The control panel of a laboratory instrument needs one washable skin over its switches, lamps and displays. Millimetres; x from the panel's centreline, y up the slope from its top crease, heights from the panel's surface.

- It is glued into a recess 244.6 wide, y -4.2 to -89.8, 0.25 deep, with corners R7.3 and a front edge bowed to about R1000. Centred on each switch, the recess has a square pocket 0.8 deeper, 16 wide, or 18.5 for start and stop. The film is left unglued over these pockets, so that it gives under a finger.
- Tactile switches, tops at height 0, travel 0.25, 1.6 N: (-52.5, -64.5), (-35, -58), (-35, -71), (-17, -64.5), (0.5, -58), (0.5, -71) and, for start and stop, (21, -69.5).
- Lamps, 2.5 across: (-43.5, -64.5), (31, -64.5).
- Displays, 30 x 14, at (-42.5, -38.5) and (-7, -38.5), behind a tinted filter, must be read clearly.
- Gloved fingers must feel each key and press it with at most 4.5 N.
- Wiped daily with 70% ethanol; 3,000 a year.

Polyester film bears ethanol and repeated flexing. At 0.25 mm it fills the recess flush, and its outline leaves 0.3 mm all round.

The seven keys are formed warm over a tool, 0.5 mm proud with 45° sides, so a gloved finger finds them and the film is not drawn sharply. The hollow under each key leaves 0.25 mm above its switch, so the film does not hold a switch down at rest. Six keys are 12 mm square. The start and stop key is 14.5 mm, to stand out. Keys one above the other are 13 mm apart, which leaves 1 mm of flat film between them.

Two small flat-topped bumps mark the lamps. The display windows, 31 x 13.5 mm, are cut right through, so only the filter lies before the digits. Windows and outline are routed after forming, which keeps them true to the keys.

CAD program (CadQuery, mm):

```python
"""Keypad; z = 0 is the film's underside, 0.25 below the panel's surface."""

import math
import cadquery as cq

NOSE_R = 1000
FILM_W, FILM_TOP, FILM_FRONT, FILM_R, FILM_T, EMBOSS_H = 244, -4.5, -89.5, 7, 0.25, 0.5
GROUPS = (-42.5, -7)  # speed and time
WINDOWS, WINDOW_W, WINDOW_H, WINDOW_R = [(x, -38.5) for x in GROUPS], 31, 13.5, 2
KEYS = [(x + dx, y, 12) for x in GROUPS for dx, y in ((-10, -64.5), (7.5, -58), (7.5, -71))] + [(21, -69.5, 14.5)]  # x, y, size
LAMPS, LAMP_D = [(-43.5, -64.5), (31, -64.5)], 2.5  # running and standby


def film_blank():
    half = FILM_W / 2
    end = FILM_FRONT + NOSE_R - math.sqrt(NOSE_R**2 - half**2)
    return (
        cq.Workplane("XY")
        .moveTo(-half, end)
        .lineTo(-half, FILM_TOP)
        .lineTo(half, FILM_TOP)
        .lineTo(half, end)
        .threePointArc((0, FILM_FRONT), (-half, end))
        .close()
        .extrude(FILM_T)
        .edges("|Z")
        .fillet(FILM_R)
    )


def key_pads(z):
    # the lamps shine through these
    pads = (
        cq.Workplane("XY", origin=(0, 0, z))
        .pushPoints(LAMPS)
        .circle(LAMP_D / 2)
        .extrude(EMBOSS_H, taper=45)
    )
    for x, y, size in KEYS:
        outline = cq.Sketch().rect(size, size).vertices().fillet(1.5)
        pads = pads.union(
            cq.Workplane("XY", origin=(x, y, z)).placeSketch(outline).extrude(EMBOSS_H, taper=45)
        )
    return pads


# windows are cut out, with the tinted filter behind them
windows = (
    cq.Workplane("XY")
    .pushPoints(WINDOWS)
    .rect(WINDOW_W, WINDOW_H)
    .extrude(FILM_T)
    .edges("|Z")
    .fillet(WINDOW_R)
)

keypad = (
    film_blank()
    .union(key_pads(FILM_T))  # the keys are embossed
    .cut(key_pads(0))
    .cut(windows)
)

result = keypad
```
